A robot vacuum's brush roller is driven from one end by four gears in a row, and this case holds them and the motor. From the roller's axis the row rises forward at 40 degrees: 2 mm gear pins at 20.3 and 35.7 mm, the motor at 51.9 mm. With z = 0 at the motor's face and z pointing away from the roller, the gears lie at z = 2.2 to 12.8, with tip radii of 10.0, 11.7, 13.0 and 4.4 mm in that order. A lid closes the case at z = 13. The motor has a 10 mm spigot and two M2.5 holes 16 mm apart, square to the row. A 10 x 19 x 5 ball bearing at z = -3 to 2 carries the roller. The roller housing's end wall, 2.2 mm thick just below z = 0, has a 23.3 mm slot open at the bottom. Its roof has two screw holes 24.5 mm above the roller's axis, 10 and 17 mm ahead of it, at z = -5.8. Peak roller torque is 0.14 N m. Hair and dust reach it; 20,000 a year.

The case must hold a ball bearing, two gear pins and a motor in line while the teeth push with 0.14 N m / 9.1 mm = 15 N. Glass-filled PA6 is stiff enough with a 2 mm floor and 1.6 mm walls. The outline widens from the roller toward the motor, following the larger gears.

A 23 mm spigot fills the slot in the housing's wall and holds the bearing inside it, so the roller is centred by the part that carries it. The spigot alone could turn. A foot on the housing's roof, about 28 mm from the axis, takes the reaction with 5 N. Its screws stand across the mould's draw, so they pass through open slots that need no slide.

The gear pins sit in blind seats 1.5 mm deep. A 0.4 mm ring groove round one of them clears its gear's gate mark. Three ears take the lid's screws, one beside the roller and two further up the row. Those two screws stand 17.5 mm from the row, which leaves 2.8 mm of plastic between each pilot hole and the hollow. At 13.4 mm the case would be slimmer, but the screws would stand 0.4 mm inside the wall's inner face at 13.8 mm: the hollow would cut away most of their ears, and their threads would find plastic on only a third of their girth. The lid's designer is asked to move the lid's two holes and ears out from 13.4 to 17.5 mm as well.

The part in FreeCAD (millimetres):

```python
"""Roller gear case."""

import math

import FreeCAD as App
import Part
from FreeCAD import Vector

DRAFT = 0.6
LEAD_IN = 0.3
SMALL_PILOT_D = 1.8
SMALL_DEPTH = 6.0
LUG = 2.0
ROLLER_STAGES = [(0.6, 12, 42), (0.7, 12, 32), (0.7, 32, 26)]
GEAR_PIN_D = 2.0
PIN_SLIP_D = GEAR_PIN_D + 0.04
ROLLER_U = [sum(m * (a + b) / 2 for m, a, b in ROLLER_STAGES[:k]) for k in range(4)]
CASE_R = 15.5
CASE_FLOOR = 2.0
CASE_WALL = 1.6
CASE_H = 13.0
PIN_FOOT_Z = 0.5
GATE_R, GATE_RELIEF = 3.0, (2.0, 0.4)  # a gear's gate from its axis, and the width and depth of the groove in which its vestige runs
ROLLER_MOTOR_HOLES = [(0, 8), (0, -8)]
ROLLER_MOTOR_THREAD = 2.5
ROLLER_Y = -20.0
ROLLER_Z = 18.5
DRIVE_X = 86.3
DRIVE_ANGLE = 40.0
SPIGOT_D = 23.0
SPIGOT_L = 4.0
JOURNAL_SEAT_D = 19.0
JOURNAL_W = 5.0
DRIVE_SCREWS = [(-10.5, 11.5), (ROLLER_U[2] + 5, 17.5), (ROLLER_U[2] + 5, -17.5)]  # the lid's, all outside the hollow
DRIVE_FOOT_Z, DRIVE_FOOT_SCREWS = 43.0, [(80.5, -10), (80.5, -3)]


def sin(a):
    return math.sin(math.radians(a))


def cos(a):
    return math.cos(math.radians(a))


def tan(a):
    return math.tan(math.radians(a))


def outline(corners, z=0.0, inset=0.0):
    """A wire round anticlockwise corners (x, y, radius), moved inward by inset."""
    points, rounds = [Vector(c[0], c[1], z) for c in corners], []
    for k, corner in enumerate(corners):
        a, b = (points[k] - points[k - 1]).normalize(), (points[(k + 1) % len(points)] - points[k]).normalize()
        turn = math.atan2(a.cross(b).z, a.dot(b))
        tip = points[k] + Vector(-a.y - b.y, a.x + b.x, 0) * (inset / (1 + a.dot(b)))
        r = max(corner[2] - math.copysign(1, turn) * inset, 0.3) if corner[2:] and corner[2] else 0
        run = r * math.tan(abs(turn) / 2)
        rounds.append((tip - a * run, tip + (b - a).normalize() * (r / math.cos(turn / 2) - r), tip + b * run))
    edges = []
    for (start, middle, end), following in zip(rounds, rounds[1:] + rounds[:1]):
        if (end - start).Length > 1e-6:
            edges.append(Part.Arc(start, middle, end).toShape())
        if (following[0] - end).Length > 1e-6:
            edges.append(Part.LineSegment(end, following[0]).toShape())
    return Part.Wire(edges)


def rect(x0, x1, y0, y1, r=0.0):
    (x0, x1), (y0, y1) = sorted((x0, x1)), sorted((y0, y1))
    return [(x0, y0, r), (x1, y0, r), (x1, y1, r), (x0, y1, r)]


def prism(corners, z0, z1, inset=0.0, draft=DRAFT):
    """A block on the corners at z0 that narrows toward z1; with a negative draft it widens."""
    if not draft:
        return Part.Face(outline(corners, z0, inset)).extrude(Vector(0, 0, z1 - z0))
    return Part.makeLoft([outline(corners, z0, inset), outline(corners, z1, inset + abs(z1 - z0) * tan(draft))], True, True)


def slab(corners, z0, z1, inset=0.0):
    return prism(corners, z0, z1, inset, 0)


def section(points):
    """A face of (radius, z) points, to be revolved about z."""
    return Part.Face(Part.makePolygon([Vector(r, 0, z) for r, z in points + points[:1]]))


def turned(points, x=0.0, y=0.0):
    return section(points).revolve(Vector(0, 0, 0), Vector(0, 0, 1), 360).translated(Vector(x, y, 0))


def pin(x, y, d, z0, z1, draft=DRAFT):
    """Round, d across at z0, narrowing toward z1."""
    return turned([(0, z0), (d / 2, z0), (d / 2 - abs(z1 - z0) * tan(draft), z1), (0, z1)], x, y)


def rod(x, y, d, z0, z1):
    return pin(x, y, d, z0, z1, 0)


def bore(x, y, d, mouth, end, draft=0.0):
    """A hole with a lead-in at its mouth."""
    way = math.copysign(LEAD_IN, end - mouth)
    return turned([(0, mouth - way), (d / 2 + 2 * LEAD_IN, mouth - way), (d / 2, mouth + way), (d / 2 - abs(end - mouth) * tan(draft), end), (0, end)], x, y)


def small_pilot(x, y, mouth, way=-1, depth=SMALL_DEPTH):
    return bore(x, y, SMALL_PILOT_D, mouth, mouth + way * depth, DRAFT)


def eased(room, r):
    """A hollow with the edges of its floor rounded."""
    floor = min(e.CenterOfMass.z for e in room.Edges)
    return room.makeFillet(r, [e for e in room.Edges if e.CenterOfMass.z < floor + 0.01])


def gate_reliefs(places, z):
    """A ring groove round each gear pin, in the face at z, for the vestige of the gear's gate."""
    width, depth = GATE_RELIEF
    return [turned([(GATE_R - width / 2, z - depth), (GATE_R + width / 2, z - depth), (GATE_R + width / 2, z + depth), (GATE_R - width / 2, z + depth)], u) for u in places]


def drive_outline():
    """The roller's gear case: x from the roller toward the motor."""
    end = ROLLER_U[3]
    return [(-12, -11.6, 11.5), (end + CASE_R, -CASE_R - 2.4, CASE_R), (end + CASE_R, CASE_R + 2.4, CASE_R), (-12, 11.6, 11.5)]


DRIVE = App.Placement(
    Vector(DRIVE_X, ROLLER_Y, ROLLER_Z),
    App.Rotation(Vector(0, cos(DRIVE_ANGLE), sin(DRIVE_ANGLE)), Vector(0, -sin(DRIVE_ANGLE), cos(DRIVE_ANGLE)), Vector(1, 0, 0)),
)
DRIVE_U = [ROLLER_U[3] - u for u in ROLLER_U]  # motor, double gear, idler, roller


def drive_lugs():
    """Each screw's ear, as a point on the case's wall and the screw's place."""
    return [((u * 0.8 if u < 0 else u, v * 0.8), (u, v)) for u, v in DRIVE_SCREWS]


def ear(a, b, z0, z1, draft=DRAFT):
    length, angle = math.dist(a, b), math.degrees(math.atan2(b[1] - a[1], b[0] - a[0]))
    block = prism(rect(-2.5, length + 2.5, -2.5, 2.5, 2.4), z0, z1, draft=draft)
    return block.rotated(Vector(0, 0, 0), Vector(0, 0, 1), angle).translated(Vector(a[0], a[1], 0))


def flat(y, z):
    p = DRIVE.inverse().multVec(Vector(DRIVE_X, y, z))
    return p.x, p.y


def strip(a, b, c, d):
    return [flat(a, c), flat(b, c), flat(b, d), flat(a, d)]


(x, y0), (_, y1) = DRIVE_FOOT_SCREWS
case = prism(drive_outline(), CASE_H, 0)
case = case.fuse([ear(a, b, CASE_H, CASE_H - 7.5) for a, b in drive_lugs()]).removeSplitter()

# Spigot in the housing's end wall, which seats the drive gear's bearing, and the foot on its roof
case = case.fuse([
    pin(0, 0, SPIGOT_D, 1, -SPIGOT_L),
    slab(strip(y0 - 3, y1 + 3, DRIVE_FOOT_Z, DRIVE_FOOT_Z + LUG), 1, x - 2.6 - DRIVE_X),
    prism(strip(y0 - 3, y0 + 1, DRIVE_FOOT_Z, DRIVE_FOOT_Z + LUG), CASE_H, 0.5, -0.2),
]).removeSplitter()

hollow = eased(prism(drive_outline(), CASE_H + 1, CASE_FLOOR, CASE_WALL), CASE_WALL / 2)
slots = [slab(strip(y - 1.2, y + 1.2, 40, 50), x + 1.2 - DRIVE_X, -12) for y in (y0, y1)]
case = case.cut([hollow] + slots).removeSplitter()

holes = [
    bore(0, 0, JOURNAL_SEAT_D - 0.08, CASE_FLOOR, CASE_FLOOR - JOURNAL_W),
    rod(0, 0, JOURNAL_SEAT_D - 3, -SPIGOT_L - 1, 0),
    rod(DRIVE_U[0], 0, 10.2, -1, 5),
]
holes += [rod(DRIVE_U[0] + u, v, ROLLER_MOTOR_THREAD + 0.2, -1, 5) for u, v in ROLLER_MOTOR_HOLES]
holes += [bore(u, 0, PIN_SLIP_D, CASE_FLOOR, PIN_FOOT_Z) for u in DRIVE_U[1:3]]
holes += gate_reliefs(DRIVE_U[1:2], CASE_FLOOR)
holes += [small_pilot(u, v, CASE_H) for u, v in DRIVE_SCREWS]

result = case.cut(holes).removeSplitter()
Part.show(result)
```
